On a robot's wrist, the left side of the fork must carry the tilting wrist body and hold the fixed ring of its reduction gear. One part does both. Positions in mm from the wrist's middle, outward along the tilt axis.

- Fork cheek: bore Ø65 from 39 to 46, six M3 threads on Ø73. Outside it, a pocket of Ø82.
- Bearing 50 × 65 × 7 in the wrist body, 26 to 33, with a 0.5 shim outside its inner ring.
- Lip seal for Ø60, 34 to 38, turning with the wrist body at up to 410°/s.
- Gear ring: Ø60, 6.5 thick, inner face at 43.4, six M3 screws on Ø54. A Ø60 cap follows it into the same bore.
- The gear's thin cup, Ø43, lies inside from 22 to 43.4 and must not touch.
- Peak torque 34 N m, radial load about 200 N.
- 1,500 a year, greased inside.

Bearing seat, seal track and gear register must run true to each other, so the sleeve is turned from C45.

From inside out it has a Ø50 journal, a Ø60 seal track, a Ø65 pilot for the cheek and a Ø80 flange that fits the pocket. The step from Ø50 to Ø60 at 33.5 backs the shim. At 410°/s the lip slides at 7.2 × 0.03 = 0.2 m/s, so a ground track in plain C45 is enough. A short cone leads the lip on.

The bore is Ø45 round the cup, about 1 mm clear on each side. It opens to Ø60 at 43.4 for the gear ring and its cap. Six M3 threads behind the ring take 34 / (6 × 0.027) = 210 N each at peak. Six screws through the 6 mm flange pass the torque on to the cheek at 155 N each.

The model, in FreeCAD:

```python
"""Bend sleeve."""

import math
import FreeCAD as App
import Part
from FreeCAD import Vector

FIT = 0.03
PITCH = {3: 0.5, 4: 0.7, 5: 0.8, 6: 1, 8: 1.25, 10: 1.5, 12: 1.75}
CLEAR = {3: 3.4, 4: 4.5, 5: 5.5, 6: 6.6, 8: 9, 10: 11, 12: 13.5}
SHIM = 0.5  # nominal; chosen at assembly in steps of 0.05
FORK_HALF = 39
CHEEK_Y = 46
BEND_CUP_Y = 22
BEND_BEARING_Y, BEND_SEAL = 26, (60, 70, 4)  # the left bearing's inner face; track, seat and width of the seal outside it
CUP_D = 60
CUP_PCD = 54
CUP_DEPTH = 21.4


def polar(r, angle):
    return r * math.cos(math.radians(angle)), r * math.sin(math.radians(angle))


def evenly(count, first=0):
    return [first + 360 * k / count for k in range(count)]


def circle_of(pcd, angles, z):
    return [Vector(*polar(pcd / 2, angle), z) for angle in angles]


def spun(corners):
    """A body of revolution from corners (r, z)."""
    points = [Vector(r, 0, z) for r, z in corners]
    section = Part.Face(Part.makePolygon(points + points[:1]))
    return section.revolve(Vector(0, 0, 0), Vector(0, 0, 1), 360)


def drilled(d, depth, places):
    return [Part.makeCylinder(d / 2, depth, place, Vector(0, 0, -1)) for place in places]


def tapped(m, depth, places):
    """Blind threads, each with its drill below."""
    drill, more = round(m - PITCH[m] + 0.01, 1), 3 * PITCH[m]
    return drilled(m, depth, places) + drilled(drill, depth + more, places)


CHEEK_PCD = 73

BEND_SPLINE_Y = BEND_CUP_Y + CUP_DEPTH
TOP = 52
EDGE = 0.3  # chamfer of the sharp edges

bearing_r = 50 / 2
bearing_end = BEND_BEARING_Y + 7 + SHIM
seal_r = BEND_SEAL[0] / 2
cheek_r = (65 - FIT) / 2
flange_r = 80 / 2
bore_r = 45 / 2
cup_r = CUP_D / 2

outside = [
    (bearing_r - EDGE, BEND_BEARING_Y),
    (bearing_r, BEND_BEARING_Y + EDGE),
    (bearing_r, bearing_end),
    (seal_r - 0.5, bearing_end),
    (seal_r, bearing_end + 0.9),
    (seal_r, FORK_HALF),
    (cheek_r - EDGE, FORK_HALF),
    (cheek_r, FORK_HALF + EDGE),
    (cheek_r, CHEEK_Y),
    (flange_r - EDGE, CHEEK_Y),
    (flange_r, CHEEK_Y + EDGE),
    (flange_r, TOP - EDGE),
    (flange_r - EDGE, TOP),
]
inside = [
    (bore_r + EDGE, BEND_BEARING_Y),
    (bore_r, BEND_BEARING_Y + EDGE),
    (bore_r, BEND_SPLINE_Y - EDGE),
    (bore_r + EDGE, BEND_SPLINE_Y),
    (cup_r, BEND_SPLINE_Y),
    (cup_r, TOP - EDGE),
    (cup_r + EDGE, TOP),
]
BEND_SLEEVE = spun(outside + inside[::-1])

SLEEVE_SCREWS = circle_of(CHEEK_PCD, evenly(6), TOP)
BEND_SLEEVE_HOLES = drilled(CLEAR[3], TOP - CHEEK_Y, SLEEVE_SCREWS) + tapped(3, 5.2, circle_of(CUP_PCD, evenly(6, 30), BEND_SPLINE_Y))

result = BEND_SLEEVE
for hole in BEND_SLEEVE_HOLES:
    result = result.cut(hole)
Part.show(result)
```
